Each of a drone's four motors needs a rotating top that joins shaft, magnet ring and propeller, 400,000 a year. Heights count up from the upper bearing's inner ring, on the motor's axis: the 3.002 mm shaft rises past 3.1 mm; a steel ring, 22 mm outside and 20.6 mm inside, ends at 1 mm, with magnets in it up to -0.8 mm; the still windings reach 0.3 mm between radii of 5.3 and 8.6 mm and need cooling air from above; and the propeller's hub lies at 3.1 mm, with two 5.15 mm holes 7 mm either side of the axis, in which M2 shoulder screws, 3.8 mm at the shoulder, seat at 5.1 mm. At 11,000 rpm each blade pulls its screw outward with about 88 N at a height of 6.3 mm, the motor drives with up to 35 mN m, and the whole must run true.

Running true at 11,000 rpm decides how this is made. The spoked shape is die-cast in A380, then the shaft's hole, the ring's spigot and the propeller's threads are cut in one holding, so they share an axis.

- **Shaft.** It is pressed into a 2.98 mm hole, 3.1 mm long. The hole's lower end rests on the bearing's inner ring.
- **Ring.** A 20.56 mm spigot enters it with room for adhesive, and a shoulder at 1 mm sets its height.
- **Blades.** Two bosses, 5 mm across at the root and 2 mm high, enter the hub's holes and drive it. A blade bends one with 88 N x 3.2 mm over about 12 mm³, or 24 MPa. The M2 threads run 3.8 mm deep, below a 0.6 mm relief that lets the shoulder seat flat.
- **Air.** Four windows open over the windings. Between them stay a 5.4 mm bridge, which carries both blades' pull straight across, and a 1.6 mm cross spoke. The underside clears the windings by 0.4 mm. With straight walls through 2.4 mm of metal, the casting would grip its die. So the windows narrow toward the underside by 2 degrees, or 0.08 mm a side, which leaves the bridge and the spoke no thinner.

The model, in CadQuery:

```python
"""Bell. z runs up the motor's axis; the brief's zero, the top of the upper bearing's inner ring, lies at z = 7.2."""

import math
import cadquery as cq

SIDES = (1, -1)  # left, right
BELL_SPIGOT, BELL_UNDER = 6.8, 7.9
BELL_D = 22
BELL_TOP = 10.3
RING_TOP = 8.2
RING_BORE = 20.6
STACK = (1.4, 6.4)
PRESS_BORE, LEAD_IN = 2.98, 0.25  # the shaft is ground k5 for its bearings, and is pressed to length, in a fixture, into a hole reamed to this, H6
SPIGOT_FIT = RING_BORE - 0.04  # bonded
F683 = (3, 7, 3, 8.1, 0.8)  # flanged ball bearing: bore, outside, width, flange, flange width
PIN_R = 7
WINDOW_DRAFT = 2  # the casting must leave its die
PIN_THREAD, PIN_BOSS, PIN_SEAT, PIN_RELIEF = 2, 5, 12.3, 0.6  # a blade pulls with 88 N at full speed; 550 N of preload holds it, at 100 MPa on the seat


def bell_window(z):
    """One of four openings between the bridge that carries the propeller and a cross spoke, at that height: they narrow toward the underside."""
    less = (BELL_TOP - z) * math.tan(math.radians(WINDOW_DRAFT))
    x, y = 0.8 + less, (PIN_BOSS + 0.4) / 2 + less
    return (
        cq.Sketch()
        .circle(BELL_D / 2 - 1.9 - less)
        .circle(3.6 + less, mode="s")
        .push([(x + BELL_D / 2, y + BELL_D / 2)])
        .rect(BELL_D, BELL_D, mode="i")
        .reset()
        .vertices()
        .fillet(0.8 - less)
        .reset()
        .moved(cq.Location((0, 0, z)))
    )


r = BELL_D / 2
hub_under = STACK[1] + F683[4]
pins = [(side * PIN_R, 0) for side in SIDES]

windows = (
    cq.Workplane("XY")
    .placeSketch(bell_window(BELL_UNDER - 1), bell_window(BELL_TOP + 1))
    .loft(ruled=True)
    .mirror("YZ", union=True)
    .mirror("XZ", union=True)
)

# they drive the hub and carry the blade pins
bosses = (
    cq.Workplane("XY", origin=(0, 0, BELL_TOP))
    .pushPoints(pins)
    .circle(PIN_BOSS / 2)
    .extrude(PIN_SEAT - BELL_TOP, taper=3)
)

bell = (
    cq.Workplane("XZ")
    .polyline([
        (PRESS_BORE / 2, hub_under + LEAD_IN), (PRESS_BORE / 2 + LEAD_IN, hub_under), (2.1, hub_under), (2.5, BELL_UNDER),
        (r - 1.9, BELL_UNDER), (r - 1.8, BELL_SPIGOT), (SPIGOT_FIT / 2 - 0.2, BELL_SPIGOT), (SPIGOT_FIT / 2, BELL_SPIGOT + 0.2),
        (SPIGOT_FIT / 2, RING_TOP), (r, RING_TOP), (r, RING_TOP + 0.6), (r - 0.8, BELL_TOP), (PRESS_BORE / 2, BELL_TOP),
    ])
    .close()
    .revolve(360, (0, 0, 0), (0, 1, 0))
    .cut(windows)
    .union(bosses)
    .faces(">Z")
    .workplane(origin=(0, 0, PIN_SEAT))
    .pushPoints(pins)
    .cboreHole(PIN_THREAD, PIN_THREAD + 0.3, PIN_RELIEF, 5)  # M2
)

result = bell
```
